Welding wire rusts and gathers dust, so a robot's spool runs in a closed case. This is its fixed back half. Datum: spindle axis and the flat steel stand behind.

- Spindle: a 24.4 mm register passes through; its 54 mm collar stops 3 mm from the stand.
- Stand: two M5 at (±28, 55).
- Wire outlet bracket, outside: two M5 at (-95, 115) and (-115, 115).
- Spool: 300 across, its near flange 23 mm from the stand.
- Lid: rim 369.5 across, seated 27 mm from the stand, centred by this part.
- Four wire latches on the lid hook behind this part's edge: hook wire 2.8 thick at radius 185, 22.3 mm from the stand; side wires clear radius 189.4.
- The spindle carries the spool's weight, not this part.
- Opened daily; dropped lids, spatter. 400 a year.

With the spool's weight on the spindle, the shell only keeps dirt out and takes the latches' pull. Polypropylene suits that: it bends under a blow and doesn't crack. A shallow round dish is a simple moulding.

The spindle must be clamped steel on steel and not on plastic that creeps. A plain floor 3 mm thick is exactly what the spindle's collar leaves, and a moulded floor can come out 0.1 mm thicker. The collar would then bear on the plastic, and the spindle would work loose. So the floor has a recess under the collar, 58 mm across and 0.3 mm deep, which leaves 2.7 mm there. Even 0.1 mm thicker, it stays 0.2 mm clear of the collar; the two screws at the stand still hold the shell. The 25 mm centre hole is drilled where the sprue stood, which removes its mark.

The wall rises to a step 27 mm from the stand, where the lid sits. A rim 6 mm higher surrounds the lid with about 1.5 mm of play, so it drops in without aiming. The step's underside, 24 mm from the stand, is the edge that the latches hook behind. The rim stays just inside radius 189.4 for their side wires.

Two screws at the stand keep the shell from turning. The wall leans outward by 1 mm over its height for release.

The part in build123d (millimetres):

```python
"""Spool shell. z runs along the spindle's axis toward the lid; the stand's face is at z = 182."""

import math
from collections import namedtuple
from build123d import *

SHELL = 3  # wall of the mouldings
LEAD_IN = 0.5
PITCH = {3: 0.5, 4: 0.7, 5: 0.8, 6: 1, 8: 1.25, 10: 1.5, 12: 1.75, 16: 2}
TAP_DRILL = {3: 2.5, 4: 3.3, 5: 4.2, 6: 5, 8: 6.8, 10: 8.5, 12: 10.2, 16: 14}
CLEAR = {3: 3.4, 4: 4.5, 5: 5.5, 6: 6.6, 8: 9, 10: 11, 12: 13.5, 16: 18}
Holes = namedtuple("Holes", "plane spots d depth kind")


def up(z, x=0, y=0):
    return Plane((x, y, z), (1, 0, 0), (0, 0, 1))


def down(z, x=0, y=0):
    return Plane((x, y, z), (1, 0, 0), (0, 0, -1))


def places(holes, lift=0):
    return [holes.plane.location * Pos(u, v, lift) for u, v in holes.spots]


def drilled(plane, spots, d, depth):
    return Holes(plane, spots, d, depth, "drill")


def revolved(profile):
    """A round body about z from its (radius, z) outline; a third number breaks that corner."""
    with BuildPart() as body:
        with BuildSketch(Plane.XZ):
            Polygon(*broken(profile), align=None)
        revolve(axis=Axis.Z)
    return body.part


def broken(profile):
    """An outline with the chamfers of its corners worked in."""
    out = []
    for k, corner in enumerate(profile):
        if len(corner) == 2:
            out.append(corner)
            continue
        at = Vector(*corner[:2])
        for other in (profile[k - 1], profile[(k + 1) % len(profile)]):
            point = at + (Vector(*other[:2]) - at).normalized() * corner[2]
            out.append((point.X, point.Y))
    return out


def bore(*sets):
    """Cuts sets of holes into the part that is being built."""
    for holes in sets:
        r, depth = holes.d / 2, holes.depth
        if holes.kind == "tap":
            core, floor = TAP_DRILL[holes.d] / 2, depth + 2 * PITCH[holes.d]
            section = [(0, 0), (r, 0), (r, -depth), (core, -depth), (core, -floor), (0, -floor - core * math.tan(math.radians(20)))]
        elif holes.kind.startswith("blind"):
            section = [(0, 0), (r, 0), (r, -depth), (0, -depth - r / math.tan(math.radians(59)))]
        elif holes.kind == "seat":
            section = [(0, 0), (r + LEAD_IN, 0), (r, -LEAD_IN), (r, -depth), (0, -depth)]
        else:
            section = [(0, 0), (r, 0), (r, -depth), (0, -depth)]
        cutter = revolved(section)
        with Locations(*places(holes)):
            add(cutter, mode=Mode.SUBTRACT)


def turn(plane, profile, mode=Mode.ADD):
    """Adds a round body about the plane's normal."""
    add(plane.location * revolved(profile), mode=mode)


SHELL_Y = 182
RIM_Y = 209
RIM_R = 186
LID_R = 178
SPINDLE_Y = SHELL_Y + SHELL
SHELL_BOLTS = drilled(up(SPINDLE_Y), [(-28, 55), (28, 55)], CLEAR[5], SHELL)  # they keep the case from turning
SPINDLE_HOLE = drilled(down(SHELL_Y), [(0, 0)], 25, SHELL)  # the spindle reaches through it to the steel stand
COLLAR_RECESS = Holes(up(SPINDLE_Y), [(0, 0)], 58, 0.3, "flat")  # keeps the floor clear of the spindle's collar, even if it is moulded thicker
OUTLET_BOLTS = drilled(up(SPINDLE_Y), [(-95, 115), (-115, 115)], CLEAR[5], SHELL)


def spool_shell_skin():
    with BuildPart() as body:
        turn(up(0), [(0, SHELL_Y), (LID_R - 1, SHELL_Y, 2), (LID_R, RIM_Y - SHELL), (RIM_R + SHELL, RIM_Y - SHELL), (RIM_R + SHELL + 0.3, RIM_Y + 6), (0, RIM_Y + 6)])
    return body.part


with BuildPart() as part:
    add(spool_shell_skin())
    turn(up(0), [(0, SPINDLE_Y), (LID_R - 4, SPINDLE_Y, 1), (LID_R - SHELL, RIM_Y), (RIM_R + 0.3, RIM_Y), (RIM_R + 0.6, RIM_Y + 6), (0, RIM_Y + 6)], Mode.SUBTRACT)
    bore(SPINDLE_HOLE, COLLAR_RECESS, SHELL_BOLTS, OUTLET_BOLTS)

result = part.part
```
